Under a costume sleeve, a bare 4 mm steel wire looks like a wire. We want something on the forearm that fills the cloth out and feels soft when a child squeezes it.

Measured along the forearm from the elbow's corner, the wire is straight from 6 mm to 56 mm, where the wrist fitting begins. The upper arm carries its own padding, 20 mm across, starting 16 mm from the same corner. The two stand at 98°, and owners close the elbow by up to 15°. The cloth sleeve is about 40 mm wide inside its folds.

Your part goes on from the wrist end before the fitting does, over a hook bent to a 6 mm radius. It carries no load but must stay where it is put. 40,000 a year, for dry rooms.

The part has to pass a tight hook, grip the wire and give under a hand. A soft foam tube does all three, and extruded sleeve cut to length needs no mould.

- **Bore:** 3 mm, a quarter under the wire. The bore of extruded foam varies by about 0.5 mm either way, and even at 3.5 mm it holds by its own squeeze, without glue. A bore only 3% under the wire, 3.88 mm, would squeeze it by just 0.12 mm, and a wide one, at 4.38 mm, would slide.
- **Outside:** 20 mm, which matches the upper arm's padding and leaves the cloth free to hang.
- **Length:** 34 mm, placed from 16 mm to 50 mm along the forearm. That leaves 6 mm before the wrist fitting.

The elbow sets the 16 mm start. Two 20 mm sleeves that both begin there touch when 16 x tan(half the angle) = 10, at 64°. The elbow closes only to 83°, so the padding doesn't hinder it.

The part in build123d (millimetres):

```python
"""Forearm foam. z runs toward the wrist; z = 0 lies 16 mm from the elbow's corner."""

import math
from build123d import *

ARM_WIRE = 4
ARM_FOAM_D, UPPER_FOAM, FORE_FOAM = 20, (85, 16), (34, 16)  # length, and distance from the elbow
FOAM_GRIP = 0.75  # bore over rod; a bore that comes out 0.5 mm wide still grips


def rod(a, b, d, draft=0):
    """A round from a, where it has the diameter d, to b."""
    way = Vector(b) - Vector(a)
    plane = Plane(a, z_dir=way)
    if draft:
        return Solid.make_cone(d / 2, d / 2 - way.length * math.tan(math.radians(draft)), way.length, plane)
    return Solid.make_cylinder(d / 2, way.length, plane)


def make_tube(d, wall, length, holes=()):
    """Along z; holes are (z, direction, diameter, through both walls)."""
    with BuildPart() as tube:
        with BuildSketch():
            Circle(d / 2)
            Circle(d / 2 - wall, mode=Mode.SUBTRACT)
        extrude(amount=length)
        for z, way, size, through in holes:
            add(rod(Vector(0, 0, z) - Vector(way) * d * through, Vector(0, 0, z) + Vector(way) * d, size), mode=Mode.SUBTRACT)
    return tube.part


UPPER_FOAM_TUBE = (ARM_FOAM_D, (ARM_FOAM_D - ARM_WIRE * FOAM_GRIP) / 2, UPPER_FOAM[0])
FORE_FOAM_TUBE = (*UPPER_FOAM_TUBE[:2], FORE_FOAM[0])

result = make_tube(*FORE_FOAM_TUBE)
```
